This is the starboard wing section next to a drone's body, 24 a year. Distances outboard are from the centre plane; y is aft from a line across the span, 5 behind the leading edge at the root and 1 behind it at the outer end; z is up from the floor.

It runs from 150 to 490 outboard, with a 12% section and a chord of 247 falling to 238. Through it pass a 22 mm spar at y 48, z 170.5 and an 8 mm one at y 146, z 170. At each end a 3 mm metal plate ties the spars together, with radii of 12.8 and 9.6 round them and a 44.6 x 11.6 window at y 94, z 172, for the root plug or the leads to the outer wing. The root also takes a 44 x 11 plug, 18 deep, at y 94, z 172. A 2 mm hinge rod passes at y 180, z 168.2.

A rotor boom's pylon meets it at 428 outboard, y 118, z 155. Four M4 screws stand 21 to each side and 48 fore and aft, with two 20 x 8 motor connectors 14 fore and aft. Two pegs on the pylon, 4 across and 2 high, stand 70 fore and aft. Two rotors, at y -304 and 480, lift with 36 N each, together or alone. The skin reaches 60 °C.

The spars and end plates carry bending and twist; the nylon gives the shape and brings the pylon's load to them. That allows 0.8 mm skins in powder-printed PA12, painted, with ribs, collars and sockets all in one print.

Above the pylon, two 1.6 mm ribs stand 42 mm apart, straight above the screws. Each has a collar round both spars, so the rotors' load reaches the carbon by a short path. Bosses 9.5 mm across hold the M4 inserts. A flat seat, 168 x 29 mm, fills the gap between the curved skin and the pylon.

The end plates lie in recesses 3.2 mm deep with 0.1 mm of play all round. They are bonded to the spars only, since hot nylon grows more than metal. Two ribs of 1 mm, at 240 and 330 mm outboard, hold the skin's shape. Their openings also let the leads through.

The model, in FreeCAD:

```python
"""Starboard inner wing."""

import FreeCAD as App
import Part
from FreeCAD import Vector
import math

GLUE = 0.2  # play across a bonded seat
INSERT_LENGTH = {3: 4, 4: 6}
PILOT = 1.7
WING = [(150, -5, 242, 167, 164), (840, 3, 231, 166, 164)]
ROOT_X, TIP_X = WING[0][0], WING[1][0]
WING_SEAM = 490  # each wing is printed in three lengths
WING_THICK, WING_CAMBER, CAMBER_AT = 0.12, 0.025, 0.4  # of the chord
EDGE = 1.2  # thickness of the trailing edges
SKIN = 0.8
RIB = 1
END_RIB = 1.6
COLLAR = 8
COLLAR_WALL = 1.2
SPAR_Y = 48
SPAR_Z = 170.5
SPAR_D = 22
TORQUE_RIB_R, TORQUE_RIB_T = (12.8, 9.6), 3  # radii round the two spars; one at each end of the inner wing makes the main spar carry the boom's twist, for which warm nylon is too soft
RECESS_PLAY = 0.2
RECESS_LEAD_IN = 0.3
RECESS = TORQUE_RIB_T + RECESS_PLAY
PIN_Y = 146
PIN_Z = 170
THIN_SPAR_D = 8
PLUG_Y, PLUG_Z, PLUG = 94, 172, (18, 44, 11)  # mates as the wing slides home
INNER_RIBS = (240, 330)
HINGE_GUIDE = 3
AILERON_Y = 180
AILERON_Z = 168.2
KEEPER_AT, KEEPER_SEAT, KEEPER_RECESS = 3.2, 6.5, (12, 5, 2, 7.5)  # a screw stands across each rod's end, in a recess for pliers
BOOM_X = 428
BOOM_Z = 114
PYLON_Y = 118
PYLON_LENGTH = 168
PYLON_WIDTH = 29
PYLON_TOP = 41
EAR_X = 21
EAR_Y = 48
EAR_WIDTH = 12
PYLON_PEGS = (-70, 70)
PYLON_SCREWS = [(x, y) for x in (-EAR_X, EAR_X) for y in (-EAR_Y, EAR_Y)]
MOTOR_PLUG = (20, 8, 17)
PYLON_PLUGS = (-14, 14)


def block(x0, x1, y0, y1, z0, z1):
    return Part.makeBox(x1 - x0, y1 - y0, z1 - z0, Vector(x0, y0, z0))


def rod(d, start, end):
    way = Vector(end) - Vector(start)
    return Part.makeCylinder(d / 2, way.Length, Vector(start), way)


def insert_hole(size, mouth, way):
    """For a heat-set insert, with room for the screw's tip under it."""
    return rod(size + 1, mouth, Vector(mouth) + Vector(way) * (INSERT_LENGTH[size] + 2))


def level(x, y, z):
    """A frame parallel to the global one."""
    return App.Placement(Vector(x, y, z), App.Rotation())


def across(x, y, z):
    """A frame across the wing: its x aft, its y up, its normal along the span."""
    return App.Placement(Vector(x, y, z), App.Rotation(Vector(1, 1, 1), 120))


def pad(frame, width, height, radius, depth):
    """A rounded rectangle about the frame's origin, drawn out along its normal."""
    box = Part.makeBox(width, height, depth, Vector(-width / 2, -height / 2, 0))
    corners = [e for e in box.Edges if e.BoundBox.ZLength > depth / 2]
    return box.makeFillet(radius, corners).transformed(frame.toMatrix())


def aerofoil(row, thick, camber, inset=0.0, edge=EDGE, count=11):
    """Points of a NACA four-digit section, from the trailing edge over the top, round the nose and back."""
    x, nose_y, tail_y, nose_z, tail_z = row
    chord = tail_y - nose_y

    def half(u):
        return 5 * thick * chord * (0.2969 * math.sqrt(u) - 0.126 * u - 0.3516 * u**2 + 0.2843 * u**3 - 0.1036 * u**4) + edge / 2 * u

    def point(s):
        u = s * s
        bow = 1 - ((u - CAMBER_AT) / (CAMBER_AT if u < CAMBER_AT else 1 - CAMBER_AT)) ** 2
        return Vector(x, nose_y + u * chord, nose_z + (tail_z - nose_z) * u + camber * chord * bow + math.copysign(half(u), s))

    end = max(k / 2000 for k in range(2001) if half(k / 2000) > inset + 0.5) if inset else 1
    places = [math.sqrt(end) * k / count for k in range(count, -count - 1, -1)]
    return [point(s) + Vector(1, 0, 0).cross(point(s - 1e-4) - point(s + 1e-4)).normalize() * inset for s in places]


def loop(points):
    spline = Part.BSplineCurve()
    spline.interpolate(Points=points, Parameters=[float(k) for k in range(len(points))])
    return Part.Wire([spline.toShape(), Part.LineSegment(points[-1], points[0]).toShape()])


def wing_row(x):
    share = (x - ROOT_X) / (TIP_X - ROOT_X)
    return [a + (b - a) * share for a, b in zip(*WING)]


def wing(x0, x1, inset=0.0):
    return Part.makeLoft([loop(aerofoil(wing_row(x), WING_THICK, WING_CAMBER, inset)) for x in (x0, x1)], True, True)


def streamline_plan(length, width, z0, z1, blunt=3):
    """A strut that is pointed fore and aft, about the origin."""
    corners = [Vector(blunt / 2, -length / 2, z0), Vector(blunt / 2, length / 2, z0), Vector(-blunt / 2, length / 2, z0), Vector(-blunt / 2, -length / 2, z0)]
    edges = [
        Part.Arc(corners[0], Vector(width / 2, 0, z0), corners[1]).toShape(),
        Part.LineSegment(corners[1], corners[2]).toShape(),
        Part.Arc(corners[2], Vector(-width / 2, 0, z0), corners[3]).toShape(),
        Part.LineSegment(corners[3], corners[0]).toShape(),
    ]
    return Part.Face(Part.Wire(edges)).extrude(Vector(0, 0, z1 - z0))


def plug_pocket(play):
    """The seat of a root connector, with the window for its leads behind it."""
    depth, width, height = PLUG
    face = across(ROOT_X, PLUG_Y, PLUG_Z)
    return [pad(face, width + play, height + play, 2, depth), pad(face, width - 4, height - 3, 2, depth + 3)]


def plug_boss():
    return block(ROOT_X - 1, ROOT_X + PLUG[0] + 2, PLUG_Y - PLUG[1] / 2 - 2, PLUG_Y + PLUG[1] / 2 + 2, PLUG_Z - PLUG[2] / 2 - 1.4, PLUG_Z + PLUG[2] / 2 + 1.4)


def rib(x0, x1, holes):
    """A rib with its lightening holes, each (y, z, length, height)."""
    return block(x0, x1, -50, 800, -50, 250).cut([pad(across(x0 - 1, y, z), long, high, min(long, high) / 2 - 0.5, x1 - x0 + 2) for y, z, long, high in holes])


WING_SPARS = [(SPAR_Y, SPAR_Z, SPAR_D), (PIN_Y, PIN_Z, THIN_SPAR_D)]
WING_ENDS = [(ROOT_X, 1), (WING_SEAM, -1)]  # the inner wing's end faces, and the way into each
NOSE_HOLE, MID_HOLE, AFT_HOLE = (21, 168.5, 16, 11), (99, 171, 70, 14), (200, 167.3, 26, 5)


def collars(x0, x1, spars=WING_SPARS):
    return [rod(d + GLUE + 2 * COLLAR_WALL, (x0, y, z), (x1, y, z)) for y, z, d in spars]


def spar_bores(x0, x1, spars=WING_SPARS):
    return [rod(d + GLUE, (x0, y, z), (x1, y, z)) for y, z, d in spars]


def ears(z, thick):
    """The two bars across the joint between pylon and wing."""
    return [pad(level(0, y, z), 2 * EAR_X + EAR_WIDTH, EAR_WIDTH, EAR_WIDTH / 2 - 0.5, thick) for y in (-EAR_Y, EAR_Y)]


def keeper_cuts(x, y, z):
    """The recess round a hinge rod's end in a root face, and the seat and pilot hole of the screw that shuts it in."""
    at = Vector(x + KEEPER_AT, y, z)
    return [pad(across(x, y, z), *KEEPER_RECESS), rod(4.6, at - Vector(0, 0, 15), at - Vector(0, 0, KEEPER_SEAT)), rod(PILOT, at - Vector(0, 0, 15), at + Vector(0, 0, 4.5))]


def torque_rib_outline(grow=0.0):
    """Round both spars; origin on the main spar's axis, x aft, y up."""
    front, rear = (r + grow for r in TORQUE_RIB_R)
    apart = Vector(PIN_Y - SPAR_Y, PIN_Z - SPAR_Z, 0)
    aft = Vector(apart).normalize()
    angle = math.degrees(math.acos((front - rear) / apart.Length))
    up, down = (App.Rotation(Vector(0, 0, 1), way * angle).multVec(aft) for way in (1, -1))
    return Part.Wire([
        Part.Arc(up * front, aft * -front, down * front).toShape(),
        Part.LineSegment(down * front, apart + down * rear).toShape(),
        Part.Arc(apart + down * rear, apart + aft * rear, apart + up * rear).toShape(),
        Part.LineSegment(apart + up * rear, up * front).toShape(),
    ])


def torque_rib_recess(x, way):
    """In an end face of the inner wing, with a lead-in at its mouth."""
    stations = [(-RECESS_LEAD_IN, 2 * RECESS_LEAD_IN), (RECESS_LEAD_IN, 0), (RECESS, 0)]
    return Part.makeLoft([torque_rib_outline(RECESS_PLAY / 2 + flare).transformed(across(x + way * deep, SPAR_Y, SPAR_Z).toMatrix()) for deep, flare in stations], True, True)


def make_port_inner_wing():
    x0, x1, under = ROOT_X, WING_SEAM, BOOM_Z + PYLON_TOP
    holes, seat = [NOSE_HOLE, MID_HOLE, AFT_HOLE], Vector(BOOM_X, PYLON_Y, under)
    kept = [rib(x0 - 2, x0 + END_RIB, [NOSE_HOLE]), rib(x1 - END_RIB, x1 + 2, holes), plug_boss(), *collars(x0 - 2, x0 + 2 * COLLAR), *collars(x1 - COLLAR, x1 + 2)]
    kept.append(block(x0 - 2, x0 + KEEPER_RECESS[3] + 1.5, AILERON_Y - 7.5, AILERON_Y + 7.5, 100, 250))
    lead_way = (PLUG_Y, PLUG_Z, PLUG[1] - 2, PLUG[2] - 1)  # narrower than the torque rib's window, which keeps the leads off its edges
    behind = block(x0 - 2, x1 + 2, SPAR_Y - TORQUE_RIB_R[0] - END_RIB, PIN_Y + TORQUE_RIB_R[1] + END_RIB, 100, 250)  # the end ribs step in round the recesses
    kept += [behind.common(rib(x0 - 2, x0 + RECESS + END_RIB, [NOSE_HOLE])), behind.common(rib(x1 - RECESS - END_RIB, x1 + 2, [lead_way]))]
    for x in INNER_RIBS:
        kept += [rib(x - RIB / 2, x + RIB / 2, holes), *collars(x - COLLAR / 2, x + COLLAR / 2)]
    for x in (BOOM_X - EAR_X, BOOM_X + EAR_X):  # the boom's hard point: two ribs with two bosses each, and webs between them
        kept += [rib(x - END_RIB / 2, x + END_RIB / 2, [NOSE_HOLE, (109, 170, 58, 12), AFT_HOLE]), *collars(x - COLLAR / 2, x + COLLAR / 2)]
    hard_point = [rod(9.5, (x, y, 0), (x, y, 10)) for x, y in PYLON_SCREWS] + [block(-EAR_X, EAR_X, y - 1, y + 1, 0, 11) for y in (-EAR_Y, EAR_Y)] + [rod(8, (0, y, 0), (0, y, 5)) for y in PYLON_PEGS]
    seat_cuts = [insert_hole(4, (x, y, 0), (0, 0, 1)) for x, y in PYLON_SCREWS] + [rod(4.3, (0, y, -1), (0, y, 2.5)) for y in PYLON_PEGS]
    wide, thick, high = MOTOR_PLUG
    for y in PYLON_PLUGS:  # each motor's socket stops under a web
        hard_point += [pad(level(0, y, 0), wide + 3, thick + 3, 2, 9), block(-EAR_X, EAR_X, y - END_RIB / 2, y + END_RIB / 2, high, 50)]
        seat_cuts.append(pad(level(0, y, -1), wide + GLUE, thick + GLUE, 1, 11))
    kept += [part.translated(seat) for part in hard_point]
    cuts = [*spar_bores(x0 - 1, x1 + 1), *plug_pocket(GLUE), *keeper_cuts(x0, AILERON_Y, AILERON_Z), *(cut.translated(seat) for cut in seat_cuts)]
    cuts += [torque_rib_recess(x, way) for x, way in WING_ENDS]
    cuts.append(rod(HINGE_GUIDE, (x0 + END_RIB + 5, AILERON_Y, AILERON_Z), (x1 + 1, AILERON_Y, AILERON_Z)))  # the ribs guide the aileron's hinge rod
    panel = wing(x0, x1)
    panel = panel.fuse([part.translated(seat) for part in (streamline_plan(PYLON_LENGTH, PYLON_WIDTH, 0, 11), *ears(0, 10))])  # the pylon's seat
    hollow = wing(x0 - 1, x1 + 1, SKIN).cut(kept)
    return panel.cut(hollow.Solids).cut(cuts).removeSplitter()


port = make_port_inner_wing()

result = port.mirror(Vector(0, 0, 0), Vector(1, 0, 0))
Part.show(result)
```
